Needed: 15,000 a year of a small part that keeps a key-driven pinion from being pushed out of a chuck body. It must come out from behind with a hand tool.

Depths are from the body's rear face, in mm:
- The hole is 9 across to 3 deep, 6.6 to 5, tapped M6 to 14.5, then 5.0 across to 36.
- The pinion lies square to the hole, its axis 22 deep and 12.5 to one side, in a bore of 28.
- The pinion has a groove 5 wide, centred on the hole's line, with its floor 9.75 from the pinion's axis. It must turn freely.
- Outward push on the groove's side: 1.0 kN.
- A plate covers the rear face, so nothing may stand proud.
- Grease and some coolant.

The hole's line passes beside the pinion's axis, so a straight shank can lie across the groove and block it. At 4.8 mm diameter it passes the 5.0 mm hole, leaves 0.1 mm to each groove side and clears the groove's floor by 0.35 mm.

It reaches 31 mm under the head, to 34 mm depth. The pinion bore cuts into the hole's side from about 12 to 32 mm depth, but opens its centre line, where the push bears, only from about 16 to 28 mm, so the body backs the shank on both sides. Shear is 1,000 / (2 x 18.1) = 28 MPa. Bending across the 12.6 mm opening is greater, 1,000 x 12.6 / 8 / 10.9 = 145 MPa, but the hardened steel yields above 600 MPa.

At this number it is headed from 23MnB4 wire, with the M6 thread rolled on, then hardened and blackened. The thread is larger than the shank, so the shank passes through the tapping. A 5.35 mm neck, the blank's size for rolling, separates thread and head.

The 8.5 x 2.5 mm head tightens on the 3 mm deep seat and stays 0.5 mm below the face. A 1.2 mm slot takes a screwdriver.

CAD program (build123d, mm):

```python
"""Retaining pin; the origin is under the head, 3 mm below the body's rear face, and z points out of the hole."""

from build123d import *

EDGE = 1
PIN_M = 6
PIN_D = 4.8
PIN_L = 31
PIN_THREAD = 9.5
PIN_HEAD_D, PIN_HEAD_H, PIN_NECK_D, PIN_NECK_L, PIN_SLOT_W, PIN_SLOT_DEPTH = 8.5, 2.5, 5.35, 1.5, 1.2, 1.2
UP = (Align.CENTER, Align.CENTER, Align.MIN)
DOWN = (Align.CENTER, Align.CENTER, Align.MAX)

with BuildPart() as pin:
    Cylinder(PIN_HEAD_D / 2, PIN_HEAD_H, align=UP)
    Cylinder(PIN_NECK_D / 2, PIN_NECK_L, align=DOWN)
    with Locations((0, 0, -PIN_NECK_L)):
        Cylinder(PIN_M / 2, PIN_THREAD - PIN_NECK_L, align=DOWN)
    Cylinder(PIN_D / 2, PIN_L, align=DOWN)
    ends = pin.edges().filter_by(GeomType.CIRCLE).group_by(Axis.Z)
    chamfer(ends[0] + ends[-1], EDGE / 2)
    with Locations((0, 0, PIN_HEAD_H)):
        Box(PIN_HEAD_D, PIN_SLOT_W, PIN_SLOT_DEPTH, align=DOWN, mode=Mode.SUBTRACT)

result = pin.part
```
